A tilting cargo box rests on two of these, one at each side, which join its floor to the pivot that it swings on. Taking the pivot's axis as datum, the floor's underside lies 169 mm above and wants M5 screws from above at 20, 100, 200 and 300 mm forward, a cross bar that lifts the box butts against the inner face and is held by an M6 screw at 340 mm forward and 156.5 mm up, and at the pivot sits a bearing cup with a 50 mm pilot and four M4 screws on a 60 mm circle. Box and load weigh 378 N, centred 225 mm forward, and a thin cover below leaves room down to 122 mm above the axis at 350 mm forward and 43 mm at 62 mm, with a slot for the pivot's end; 80 a year, in damp air.

Shared between two, and held by pivot and cross bar, the load bends each one with only about 14 N m. Strength therefore doesn't set the thickness; the threads do. M5 holes tapped into the top edge need metal on both sides, so I take 10 mm aluminium plate, laser-cut, with the cup's seat bored.

The shape is a long wedge that follows the cover below: 29 mm high at its front end, and deepest near the pivot. There it ends in a round hub of 76 mm, which leaves 13 mm around the 50 mm bore for the M4 threads.

Two windows lighten it. The strip above them is 18 mm high, because the M5 holes go 14.4 mm deep with their drill run-out. Halfway along the longer window, two strips about 18 mm high and 56 mm apart, middle to middle, carry the bending with less than 2 MPa; shear across the window adds some 8 MPa at its ends.

The part in CadQuery (millimetres):

```python
"""Cheek, drawn lying flat: the pivot's axis is the z axis, y points up and -x forward."""

import cadquery as cq

THREAD = {3: 0.5, 4: 0.7, 5: 0.8, 6: 1, 8: 1.25}
CLEAR = {3: 3.4, 4: 4.5, 5: 5.5, 6: 6.6, 8: 9}
CROSS_T = 10
CUP_D = 50
CUP_PCD = 60
FLOOR_Z = 172
FLOOR_T = 3
UNDER_Z = FLOOR_Z - FLOOR_T
CHEEK_R = 38
CHEEK_SCREWS = (-300, -200, -100, -20)
LIFT_BAR = (15, 25)
LIFT_BAR_X = -340


def outline(points, radius=0):
    """A plate of polygon outline; a third number, or radius, rounds a corner."""
    plate = cq.Workplane("XY").polyline([p[:2] for p in points]).close().extrude(CROSS_T)
    for x, y, *own in points:
        if r := own[0] if own else radius:
            corner = cq.selectors.NearestToPointSelector((x, y, CROSS_T / 2))
            plate = plate.edges("|Z").edges(corner).fillet(r)
    return plate


def tapped(body, size, depth):
    """Blind threads, with three pitches of drilled hole under them."""
    points = [(x, 0) for x in CHEEK_SCREWS]
    return (
        body.copyWorkplane(cq.Workplane("XZ", origin=(0, UNDER_Z, CROSS_T / 2)))
        .pushPoints(points)
        .circle(size / 2)
        .cutBlind(depth)
        .pushPoints(points)
        .circle((size - THREAD[size]) / 2)
        .cutBlind(depth + 3 * THREAD[size])
    )


def make_cheek():
    # carries the floor on the pivot
    cheek = outline([(LIFT_BAR_X - 10, UNDER_Z), (LIFT_BAR_X - 10, 140, 4), (-56, 56, 20), (-CHEEK_R + 1, 5), (CHEEK_R - 8, 20), (0, 90, 30), (0, UNDER_Z)])
    cheek = cheek.union(cq.Workplane("XY").circle(CHEEK_R).extrude(CROSS_T))

    # A pilot bore and its bolt circle
    pilot = cq.Workplane("XY").circle(CUP_D / 2).extrude(CROSS_T)
    bolts = cq.Workplane("XY").polarArray(CUP_PCD / 2, 45, 360, 4).circle(4 / 2).extrude(CROSS_T)
    cheek = cheek.cut(pilot).cut(bolts)

    cheek = cheek.cut(outline([(-22, 151), (-22, 60), (-110, 90), (-110, 151)], 8))
    cheek = cheek.cut(outline([(-124, 151), (-124, 94), (-260, 133), (-260, 151)], 7))

    lift_bar_hole = (
        cq.Workplane("XY")
        .center(LIFT_BAR_X, UNDER_Z - LIFT_BAR[1] / 2)
        .circle(CLEAR[6] / 2)
        .extrude(CROSS_T)
    )
    cheek = cheek.cut(lift_bar_hole)

    return tapped(cheek, 5, 12)


result = make_cheek()
```
